The battery pack of a toy drone slides into a tunnel from the tail and must lock there. This is its lower half. Lengths are from the pack's front end, heights from its underside.

- Lid: 27.8 x 68 mm, meets the case at height 7.8. Users must never get it open.
- Tunnel: 28.2 mm wide. Its floor ends in a 0.9 mm cross wall, 60.1 to 61 mm from the front, with its top 0.1 mm below the pack. Behind it, a gap 16 mm wide gives a thumb access from below.
- Cell: a soft pouch 25 mm wide, 24.5 to 66.5 mm from the front, underside at 5.0. It may swell by 0.7 mm, and nothing that moves may touch it.
- Charger board: underside at 7.0; its rear part needs support at (±9.5, 14.1).
- Locking and release by one hand, many hundreds of times, without loose parts.
- 200,000 a year.

The lock can be part of the moulding if the plastic bends little enough. In ABS I make a tongue in the case's floor, 21.7 mm long and 13 mm wide, thinning from 1.55 to 0.95 mm. A ramped barb under it snaps down in front of the cross wall and catches by 1 mm. Three ribs behind the wall give the thumb a hold.

Lifting the barb clear moves the thumb's point by about 1.7 mm. The tongue bends from the end of its root radius of 0.5 mm, and the strain there is then at most 1.5 x 1.55 x 1.7/18.5² = 1.2 %. Snapping in bends it more sharply: the wall lifts the barb itself by 1 mm, 12.7 mm from that point, which gives at most 1.5 x 1.55 x 1/12.7² = 1.4 %. ABS should stand this for frequent use; this needs a life test.

These sums leave out the corners at the root. The radius runs across the tongue's top and down both its sides, where it meets its rib and the floor; the program draws it as six narrow flats. Handbook curves for a stepped bar in bending give almost 3 times the strain at a nearly sharp corner of 0.05 mm, where cracks can start. At 0.5 mm they give about 1.3 times, so up to 1.9 % in the corners themselves; the life test must cover this too.

The tongue must never press on the pouch. It works under a closed housing, with a roof from height 3.4 to 4.3, which also stops it from being bent too far. The cell keeps its 0.7 mm for swelling. The room under the roof is open to the rear, so a side core can form it.

The rim has a step 0.5 mm deep for the lid, to be welded by ultrasound. Two posts end 0.15 mm below the board.

The part in CadQuery (millimetres):

```python
"""Battery case, placed as in the drone: the pack's front end is at y = -5, its underside at z = 13.4, and the tail lies toward +y."""

import math
import cadquery as cq

WALL = 0.9
DRAFT = 1.0
RIB_DRAFT = 0.6
PLAY = 0.15
REAR_Z = 10.5
ROOT_TOP = 2.6
BELLY_SEAM = REAR_Z + ROOT_TOP + 0.2
DECK_Z = 26.6
THUMB_Y = 56
PACK_HALF, PACK_FRONT, PACK_BACK, PACK_R, PACK_SEAM = 13.9, -5, 63, 2, 21.2
PACK_BOTTOM, PACK_TOP, LID_T = BELLY_SEAM + 0.1, DECK_Z - 0.2, 1
WELD_STEP = 0.5
WELD_LIP = 0.45
CELL_T = 7
CHARGER_Y = 3.2
LATCH_HALF, LATCH_ROOT, LATCH_END, LATCH_SLOT, LATCH_T, LATCH_TIP_T, BARB_H, THUMB_PAD_H = 6.5, 41, 62.7, 1, 1.55, 0.95, 1.1, 3.2
LATCH_ROOT_R = 0.5  # where the tongue leaves its rib and the floor
CELL_SWELL = 0.7
LATCH_ROOF = PACK_TOP - LID_T - CELL_T - CELL_SWELL - WALL  # shuts the cell off from the tongue, and is its stop
PCB_T = 0.8


def tan(angle):
    return math.tan(math.radians(angle))


def oblong(half, y0, y1, r=0):
    return half, y0, y1, r


def outline(plan, inset=0.0, z=0.0):
    """The sketch of a plan (half width, y0, y1, corner radius), drawn in by inset."""
    half, y0, y1, r = plan
    sketch = cq.Sketch().rect(2 * (half - inset), y1 - y0 - 2 * inset)
    if r:
        sketch = sketch.vertices().fillet(r - inset).reset()
    return sketch.moved(cq.Location((0, (y0 + y1) / 2, z)))


def prism(plan, z0, z1, draft, inset=0.0):
    """Lofts a plan from z0 to z1; it narrows on the way by draft, or widens if that is negative."""
    far = inset + abs(z1 - z0) * tan(draft)
    return cq.Workplane("XY").placeSketch(outline(plan, inset, z0), outline(plan, far, z1)).loft(ruled=True)


PACK_PLAN = oblong(PACK_HALF, PACK_FRONT, PACK_BACK, PACK_R)
CHARGER_Z = PACK_SEAM - PCB_T
CHARGER_POSTS = [(9.5, CHARGER_Y + 5.9), (-9.5, CHARGER_Y + 5.9)]
BARB_Y = THUMB_Y - WALL - 0.3


def along_pack(sections):
    """Lofts rectangles (y, half width, top) that stand on the pack's underside."""
    wires = [
        cq.Wire.makePolygon(
            [cq.Vector(-half, y, PACK_BOTTOM), cq.Vector(half, y, PACK_BOTTOM), cq.Vector(half, y, top), cq.Vector(-half, y, top)],
            close=True,
        )
        for y, half, top in sections
    ]
    return cq.Workplane(obj=cq.Solid.makeLoft(wires, True))


def latch_room(end):
    """The room round the tongue, open below and to the rear, where a side core draws out of it."""
    return along_pack([(y, LATCH_HALF + LATCH_SLOT + (y - LATCH_ROOT) * tan(RIB_DRAFT), LATCH_ROOF + (y - LATCH_END) * tan(RIB_DRAFT)) for y in (LATCH_ROOT, end)])


floor, housing = PACK_BOTTOM + WALL, LATCH_HALF + LATCH_SLOT + WALL + 0.2

case = prism(PACK_PLAN, PACK_SEAM, PACK_BOTTOM, RIB_DRAFT).faces("<Z").edges().chamfer(0.4)
case = case.cut(prism(PACK_PLAN, PACK_SEAM, floor, RIB_DRAFT, WALL))
case = case.cut(cq.Workplane("XY").placeSketch(outline(PACK_PLAN, WELD_LIP, PACK_SEAM)).extrude(-WELD_STEP))

post_h = CHARGER_Z - PLAY - floor
post = cq.Solid.makeCone(1 + post_h * tan(DRAFT), 1, post_h)
for x, y in CHARGER_POSTS:
    case = case.union(cq.Workplane(obj=post.moved(cq.Location((x, y, floor)))))

# Latch: a tongue under a closed housing, rooted in a rib from wall to wall, with a barb and a ribbed thumb pad
case = (
    case.union(prism(oblong(housing, LATCH_ROOT - 0.5, PACK_BACK - 0.5), LATCH_ROOF + WALL, floor, -RIB_DRAFT))
    .union(prism(oblong(PACK_HALF - 0.5, LATCH_ROOT - 1.2, LATCH_ROOT), LATCH_ROOF + WALL, floor, -RIB_DRAFT))
    .cut(latch_room(PACK_BACK + 1))
)

# The tongue's root spreads upward and to both sides in a radius, drawn as six flats
bend = [(LATCH_ROOT_R * (1 - math.cos(a)), LATCH_ROOT_R * (1 - math.sin(a))) for a in map(math.radians, range(0, 91, 15))]
case = case.union(
    along_pack([*[(LATCH_ROOT + out, LATCH_HALF + spread, PACK_BOTTOM + LATCH_T + spread) for out, spread in bend], (LATCH_END, LATCH_HALF - 0.25, PACK_BOTTOM + LATCH_TIP_T)])
)
barb = [(BARB_Y - 3.4, PACK_BOTTOM), (BARB_Y - 0.6, PACK_BOTTOM - BARB_H), (BARB_Y, PACK_BOTTOM - BARB_H), (BARB_Y, PACK_BOTTOM)]
case = case.union(cq.Workplane("YZ").polyline(barb).close().extrude(LATCH_HALF - 1, both=True))
for k in range(3):
    y = LATCH_END - 0.6 - 2 * k
    case = case.union(prism(oblong(LATCH_HALF - 0.5, y - 0.5, y + 0.5, 0.3), PACK_BOTTOM, PACK_BOTTOM - THUMB_PAD_H, RIB_DRAFT))

result = case
```
